Two metal contacts on top of a toy robot's head feel when slime bridges them. Each carries a tiny current to one thin lead inside.

Measure from the flat seat in the head's plastic, outward positive.
- Seat: 3.5 mm across, about 0.4 below the skin.
- Hole: 2.56 across, through 2.8 of plastic. Over the top 0.2 it widens to 2.96 at the seat.
- The contact must stand clear of the skin, with no edge that scratches a child of three.
- It cannot be pushed through into the head.
- One stranded lead, 0.9 over its insulation, is soldered on inside, below the plastic, and must not slip off before the solder sets.
- Wet, slightly salty slime lies on it for hours, and it is wiped afterwards.
- 200,000 a year.

At this number a headed wire part beats a turned one: no chips, and a few strokes a second. Brass heads easily and takes solder. Nickel plating keeps the slime off it.

The head is 3.2 across and 1.8 high, with a 0.8 radius, and stands about 1.4 above the skin. It takes about 2.7 mm of the 2.5 wire, only 1.1 diameters, so one blow forms it without buckling. Its flat underside rests on the seat, on a ring 0.12 wide round the hole's mouth. It is 0.64 wider than the hole below, which stops it from going through.

The shank is 6 long and leaves 0.03 a side in the hole for cement. Below the plastic a rolled groove, 2.0 across and 1.2 wide, takes the bared lead: it is wrapped once and soldered there.

The part in build123d (millimetres):

```python
"""Sensor stud."""

import math
from functools import cache
from build123d import *

STUD_HEAD = 3.2
STUD_HIGH = 1.8
STUD_R = 0.8
STUD_D = 2.5
STUD_L = 6
STUD_GROOVE_D, STUD_GROOVE = 2, (-5.2, -4)  # the lead is wrapped in it and soldered


def spot(point, axis, level):
    """A sketch point in space. Sketches square to x are (y, z), to y (x, z), to z (x, y)."""
    u, v = point[:2]
    return Vector({"x": (level, u, v), "y": (u, level, v), "z": (u, v, level)}[axis])


def loop(points, axis, level, smooth=False):
    """A closed wire: straight sides with round corners, or one smooth curve."""
    at = [spot(p, axis, level) for p in points]
    if smooth:
        return Wire([Edge.make_spline(at, periodic=True, parameters=list(range(len(at) + 1)))])
    ends, edges = [], []
    for k, p in enumerate(points):
        a, b = (at[k - 1] - at[k]).normalized(), (at[(k + 1) % len(at)] - at[k]).normalized()
        radius, half = p[2] if len(p) > 2 else 0, math.acos(max(a.dot(b), -1)) / 2
        reach = radius / math.tan(half)
        ends.append((at[k] + a * reach, at[k] + (a + b).normalized() * (radius / math.sin(half) - radius) if radius else None, at[k] + b * reach))
    for (start, middle, end), following in zip(ends, ends[1:] + ends[:1]):
        edges += [Edge.make_three_point_arc(start, middle, end)] if middle else []
        edges.append(Edge.make_line(end, following[0]))
    return Wire(edges)


def turned(points, side=0):
    """An outline (r, z) revolved about z: all round, or the half on that side of y = 0."""
    return Solid.revolve(Face(loop([(p[0] * (side or 1), *p[1:]) for p in points], "y", 0)), 180 if side else 360, Axis.Z)


@cache
def make_stud():
    r, groove, (low, high) = STUD_D / 2, STUD_GROOVE_D / 2, STUD_GROOVE
    with BuildPart() as stud:
        add(turned([(0, STUD_HIGH), (STUD_HEAD / 2, STUD_HIGH, STUD_R), (STUD_HEAD / 2, 0), (r, 0), (r, high), (groove, high), (groove, low), (r, low),
                    (r, -STUD_L), (0, -STUD_L)]))
    return stud.part


result = make_stud()
```
